A finger of a prosthetic hand has its motor in a metal housing, open at the front, right behind a hinge's moving half. Close that opening.

Measure from the hinge's axis, with X toward the fingertip and Z to the back of the finger. The housing ends in a flat face at x = 4. It is 12 mm wide there and reaches from z = −5 to 3. The motor's 10 mm bore opens in it, centred at z = 1. The motor's rear end is at x = 2.4 and gets warm. Its two thin leads leave at the top and must not be trapped. Above z = 3 the bore is open for them, under the finger's cover, whose lip comes down to z = 5.5 over the housing's face.

The next finger segment turns 90° about the axis. Across the housing's width its nearest part passes at 6.7 mm radius; to each side a link pin passes 6.1 mm from the finger's middle plane. The closure must leave no ledge for that part to catch on. There is no load beyond a stray touch, but there is sweat and dust. Five per hand, 500 a year.

What passes the opening moves on a circle about the hinge, so the outside of the cap is part of a cylinder about the same axis. Its radius is 6.5 mm, which leaves 0.2 mm to the passing part and no ledge.

The cap starts at the housing's face and is 2.5 mm deep at its crown. It is 11.8 mm wide, 0.1 mm inside the housing on each side and 0.2 mm clear of the link pins. Its upper edge, at z = 5.1, ends 0.4 mm under the cover's lip. That gap and the leads' way stay open, so the cap shields the motor from sweat and dust but does not seal it.

A short ring spigot, 9.9 mm across and 0.6 mm long, centres it in the 10 mm bore. It ends 1 mm from the warm motor. The ring is open at the top, where the leads come out. So short a spigot only locates the cap; adhesive on the flat face holds it.

The load is nil and the shape small and rounded, so it is printed in resin, many in one build, with no tool.

CAD program (FreeCAD, mm):

```python
"""End cap. X and Z point as in the brief, but the origin is on the finger's knuckle axis: the hinge's axis is at x = 44, z = 10."""

import math

import FreeCAD as App
import Part
from FreeCAD import Vector

END_PLAY = 0.05
MODULE = 0.6
WHEEL_TEETH = 25
WORM_PITCH_D, WORM_LENGTH = 7, 9
THRUST_HEIGHT = 3.5
THRUST_SEAT = WORM_LENGTH / 2 + THRUST_HEIGHT
WHEEL_R = MODULE * WHEEL_TEETH / 2
MOTOR_Z = WHEEL_R + WORM_PITCH_D / 2
MOTOR_D = 10
MOTOR_LENGTH = 36.8
MOTOR_FACE = THRUST_SEAT + 1.6
MIDDLE = (44, 10)  # the hinge's axis, x and z
HOUSING_HALF = 6
HOUSING_FRONT = 48
CAP_R, CAP_GAP = 6.5, 1  # the end cap stays clear of the warm motor

x, z = MIDDLE
y = HOUSING_HALF - 0.1
half_chord = math.sqrt(CAP_R**2 - (HOUSING_FRONT - x)**2)
bottom = Vector(HOUSING_FRONT, -y, z - half_chord)
top = Vector(HOUSING_FRONT, -y, z + half_chord)
profile = Part.Wire([
    Part.Arc(bottom, Vector(x + CAP_R, -y, z), top).toShape(),
    Part.LineSegment(top, bottom).toShape(),
])
cap = Part.Face(profile).extrude(Vector(0, 2 * y, 0))

# the spigot is open at the top, for the leads
spigot_end = MOTOR_FACE + MOTOR_LENGTH + CAP_GAP
outer_r = MOTOR_D / 2 - END_PLAY
inner_r = MOTOR_D / 2 - 1.3
opening = 1.2
outer_y = math.sqrt(outer_r**2 - opening**2)
inner_y = math.sqrt(inner_r**2 - opening**2)
outer_left = Vector(spigot_end, -outer_y, MOTOR_Z + opening)
outer_right = Vector(spigot_end, outer_y, MOTOR_Z + opening)
inner_left = Vector(spigot_end, -inner_y, MOTOR_Z + opening)
inner_right = Vector(spigot_end, inner_y, MOTOR_Z + opening)
profile = Part.Wire([
    Part.Arc(outer_left, Vector(spigot_end, 0, MOTOR_Z - outer_r), outer_right).toShape(),
    Part.LineSegment(outer_right, inner_right).toShape(),
    Part.Arc(inner_right, Vector(spigot_end, 0, MOTOR_Z - inner_r), inner_left).toShape(),
    Part.LineSegment(inner_left, outer_left).toShape(),
])
spigot = Part.Face(profile).extrude(Vector(HOUSING_FRONT - spigot_end, 0, 0))

result = cap.fuse(spigot).removeSplitter()
Part.show(result)
```
